Background: a machine's 10 mm work table is full of open M6 threads, and its electrics lie right below. Broken glass and cleaning fluid must not get through.

Requirements, with positions from the middle of the area, x right, y to the rear:
- Shut all threads from x = -187.5 to 187.5 and y = -137.5 to 137.5, on a 25 mm grid. The cabinet covers the next column at the right and the next row in front.
- The table's underside offers nine blind M3 threads at x = 0 and ±175, y = 0 and ±125.
- The part goes down into the cabinet with the table. The cabinet's flanges begin at x = 209.5 on the right and y = -159.5 in front.
- It must be removable for cleaning, and must not rust.
- It carries only what falls on it.
- 100 are needed a year.

With no load to speak of, this is a flat cover: galvanised DX51D sheet, 1 mm thick, laser cut, with no bend and no paint. Zinc copes with the odd drop of cleaner.

The size lies between two limits. The outermost threads to be shut end at 190.5 and 140.5 from the middle, and the cabinet's flanges begin at 209.5 and 159.5. A sheet of 405 x 305 reaches 202.5 and 152.5. That gives 12 mm beyond the last threads for a bead of sealant, and 7 mm of clearance when the table is lowered.

Nine 3.4 holes match the M3 threads. They lie inside the bead, among the open M6 threads, so each hole needs a ring of sealant of its own between sheet and table. Without it, cleaner that lies on the sheet would seep past the screws onto the electrics. The rows are 175 and 125 apart, close enough for thin sheet to press the sealant evenly, and the sheet comes off with nine screws for cleaning. The corners are rounded to 5.

CAD program (build123d, mm):

```python
"""Drip sheet. Bedded on a bead of sealant, it keeps splinters and cleaner out of the cabinet."""

from build123d import *

CLEAR = {3: 3.4, 4: 4.5, 5: 5.5, 6: 6.6}  # ISO 273 medium
MOUNT_CORNER = 5
GRID = 25
DRIP = (405, 305)
DRIP_T = 1
DRIP_SCREWS = [(i * 7 * GRID, j * 5 * GRID) for j in (-1, 0, 1) for i in (-1, 0, 1)]
CUT = Mode.SUBTRACT

with BuildPart() as sheet:
    with BuildSketch():
        RectangleRounded(*DRIP, MOUNT_CORNER)
        with Locations(*DRIP_SCREWS):
            Circle(CLEAR[3] / 2, mode=CUT)
    extrude(amount=DRIP_T)

result = sheet.part
```
